- Job: the driven half of a closed centrifugal fan wheel that makes about 2,800 Pa of suction at 19,000 rpm.
- Distances run along the axis from the motor's face.
- Shaft: 3.175 mm, knurled, ends at 13 mm. The motor's boss, 13 mm across, reaches 4.5 mm. Two screw heads at radius 12.5 reach 5.2 mm.
- A separate cover disc is welded on: inlet radius 12, outer radius 35, inner face at 13.8 mm. It will be grooved 0.4 mm deep to match the vanes.
- The housing wall stands at radius 37.4.
- Drive torque 15 mN m, one direction only, anticlockwise seen from the motor; damp air.
- It must be possible to balance the finished wheel.
- 100,000 a year.

Pressure sets the size. At 35 mm radius the tip runs at 70 m/s, and 0.5 x 1.2 x 70² gives 2,900 Pa. A free ring at that speed would see density times speed squared, 1,360 x 70² = 6.7 MPa, which moulded glass-filled nylon takes easily.

Nine vanes, 1.4 mm thick, curve back against the rotation from about radius 14 to 34. Their roots are rounded by 0.7 mm, and their tips enter the cover disc's grooves for welding. Flat tips would only just reach the grooves' floor and leave nothing to melt, so each tip has a pointed ridge along it, 0.3 mm high and 0.35 mm wide at its foot. It melts as the disc is pressed home. The air passage is 6.2 mm high.

The back plate is 1.5 mm thick and clears the motor's screw heads by 0.9 mm. The hub's bore is 0.06 mm under the shaft's size, and its closed floor stops the shaft's end, so pressing on sets the height. A rim 1.6 mm wide and 1 mm high on the back gives material to mill away for balance.

The part in CadQuery (millimetres):

```python
"""Impeller. The motor's face lies at z = 43.3 and its shaft points down, toward -z. Once welded and pressed on, it is balanced to G6.3 by nicks milled in the rim on its back; they are left off."""

import math
import cadquery as cq

RIB_DRAFT = 0.6
ROOT_R = 0.6  # where walls, ribs and bosses stand on a floor
FAN_MOTOR_Z = 43.3
FAN_SHAFT_D = 3.175
FAN_SHAFT_L = 13
IMPELLER_R, IMPELLER_EYE_R, IMPELLER_T, VANES, VANE_T = 35, 12, 1.5, 9, 1.4
SHROUD_Z, BACK_PLATE_Z, VANE_SINK = 28, 35.7, 0.4
HUB_FLOOR, BALANCE_RIM = 1.5, (1.6, 1)  # the shaft's end stops on the floor; the rim's width and height
WELD_RIDGE = (0.35, 0.3)  # width at the foot and height; it melts when the cover disc is welded on


def turned(points, rounds):
    """A body of revolution about z from its (radius, height) profile; rounds gives a radius for each corner."""
    profile = cq.Sketch().polygon([*points, points[0]])
    for (x, y), radius in zip(points, rounds):
        if radius:
            profile.reset().vertices(cq.selectors.NearestToPointSelector((x, y, 0))).fillet(radius)
    return cq.Workplane("XZ").placeSketch(profile.reset()).revolve(360, (0, 0, 0), (0, 1, 0))


def polar(radius, degrees):
    return radius * math.cos(math.radians(degrees)), radius * math.sin(math.radians(degrees))


def around(body, shape, count):
    """The body joined with copies of the shape, spaced evenly about z."""
    for k in range(count):
        body = body.union(shape.rotate((0, 0, 0), (0, 0, 1), 360 * k / count))
    return body


VANE_LINE = [polar(IMPELLER_EYE_R + 2.2, 0), polar(24, -32), polar(IMPELLER_R - 1.5, -55)]  # the arc along a vane's middle
camber = cq.Edge.makeThreePointArc(*[cq.Vector(x, y, 0) for x, y in VANE_LINE])


def beside(t, ahead, aside):
    """The point at t on the vane's middle arc, moved ahead along it and aside to its right."""
    middle, along = camber.positionAt(t), camber.tangentAt(t)
    return middle.x + ahead * along.x + aside * along.y, middle.y + ahead * along.y - aside * along.x


def vane_plan(thick):
    """One vane, curved back against the turning."""
    half = thick / 2
    return (
        cq.Workplane("XY")
        .moveTo(*beside(0, 0, half))
        .threePointArc(beside(0.5, 0, half), beside(1, 0, half))
        .threePointArc(beside(1, half, 0), beside(1, 0, -half))
        .threePointArc(beside(0.5, 0, -half), beside(0, 0, -half))
        .threePointArc(beside(0, -half, 0), beside(0, 0, half))
        .close()
    )


def vane_ridge(z):
    """The pointed ridge along one vane's tip at z. Its section starts inside the vane, so that the two join."""
    wide, high = WELD_RIDGE
    across = cq.Plane(origin=camber.positionAt(0), xDir=(0, 0, -1), normal=camber.tangentAt(0))
    section = cq.Workplane(across).polyline([(-high, -wide), (high, 0), (-high, wide)]).close()
    return section.sweep(camber).translate((0, 0, z))


top, floor, bore = BACK_PLATE_Z + IMPELLER_T, FAN_MOTOR_Z - FAN_SHAFT_L, FAN_SHAFT_D / 2 - 0.03
rim_r, rim_z = IMPELLER_R - BALANCE_RIM[0], top + BALANCE_RIM[1]
vane_z = SHROUD_Z + IMPELLER_T - VANE_SINK

# the shaft's knurl bites into the hub and is drawn as a plain tight fit
impeller = turned(
    [(bore + 0.3, rim_z), (3.7, rim_z), (3.8, top), (rim_r - 0.2, top), (rim_r, rim_z), (IMPELLER_R, rim_z),
     (IMPELLER_R, BACK_PLATE_Z), (3.8, BACK_PLATE_Z), (3.4, floor - HUB_FLOOR), (0, floor - HUB_FLOOR),
     (0, floor), (bore, floor), (bore, rim_z - 0.3)],
    [0, 0, ROOT_R, ROOT_R, 0, 0, 0, 1, 1.5, 0, 0, 0, 0],
)
vane = (
    vane_plan(VANE_T)
    .extrude(BACK_PLATE_Z - vane_z, taper=RIB_DRAFT)
    .mirror("XY")
    .translate((0, 0, BACK_PLATE_Z))
)
impeller = around(impeller, vane, VANES)
impeller = (
    impeller.edges()
    .filter(lambda e: abs(e.Center().z - BACK_PLATE_Z) < 1e-4 and math.hypot(e.Center().x, e.Center().y) > IMPELLER_EYE_R)
    .fillet(VANE_T / 2)  # the vanes' roots
)
impeller = around(impeller, vane_ridge(vane_z), VANES)

result = impeller
```
